We need the plate that closes the top of the hanger and carries the whole felling head. Measure x to the rear and y sideways from the rotator's centre line.

Two upright side plates, 10 mm thick, have inner faces at y ±121 and run from x -55 to +72. Each has 11 mm holes for M10 x 30 screws at x -12 and +40, 10 mm below its top edge. A 6 mm accumulator plate and a 15 mm flange lie on top of your part. Four M12 x 40 countersunk screws come down through them at x -10 and +50, y ±60.

Below, two 10 mm lugs hold the tilt cylinder, 52 mm long about x +32, at y -62 to -72 and -99 to -109. The cylinder pushes up with as much as 26.4 kN midway between them. Build rate is 150 a year.

The tilt cylinder decides the thickness. Its 26.4 kN acts 35.5 mm from one side plate, so the other side carries 26.4 × 35.5 / 242 = 3.87 kN. The weakest section runs through two screw holes at y -60, where the bending moment is 3.87 × 181 mm = 0.70 kN·m. There 78 mm of the plate's 102 mm is left. At 20 mm thick the section modulus is 5,200 mm³, which gives 135 MPa. At 10 mm it would be 539 MPa, above the yield of S355.

The plate is laser-cut, 242 mm wide to fill the gap between the sides, and welded to them and to the lugs. The four M12 holes are tapped right through. The screws reach 19 mm into the plate and stop 1 mm short of its underside, which matters because a lug lies partly under one of them.

The thickness also leaves 5 mm of steel above and below the M10 threads, two in each side edge. These four holes have 24 mm of thread and match the holes in the sides. All threads are cut before the lugs are welded on, since one lug would stop the tap. The weld along that lug's face at y -62 must end at x +39, 5 mm short of the screw hole, or it would run into the thread.

CAD program (OpenSCAD, mm):

```openscad
// Roof.
//
// x runs to the rear from 190 mm in front of the rotator's centre line, y to the far side, and z up from the underside.

$fn = 96;
eps = 0.01;

FLANGE_SCREWS = [for (x = [180, 240], y = [-60, 60]) [x, y]];
HANGER_HALF = 131;
SIDE_T = 10;
HANGER_INNER = HANGER_HALF - SIDE_T;
SIDE_REAR = 262;
ROOF_FRONT = 160;
ROOF_T = 20;
ROOF_SCREWS = [178, 230];
ROOF_THREAD = 24;

// What a 140 degree drill takes out below z = 0.
module drilled(d, depth) {
    rotate_extrude()
        polygon([[0, 0], [0, -depth - d / 2 * tan(20)], [d / 2, -depth], [d / 2, 0]]);
}

module tapped(d, depth, drill, drill_depth) {
    drilled(drill, drill_depth);
    translate([0, 0, -depth])
        cylinder(d = d, h = depth + eps);
}

difference() {
    translate([ROOF_FRONT, -HANGER_INNER, 0])
        cube([SIDE_REAR - ROOF_FRONT, 2 * HANGER_INNER, ROOF_T]);

    for (p = FLANGE_SCREWS)
        translate([p[0], p[1], -eps])
            cylinder(d = 12, h = ROOF_T + 2 * eps);

    for (x = ROOF_SCREWS, side = [-1, 1])
        translate([x, side * HANGER_INNER, ROOF_T / 2])
            rotate([-90 * side, 0, 0])
                tapped(10, ROOF_THREAD, 8.5, ROOF_THREAD + 5);
}
```
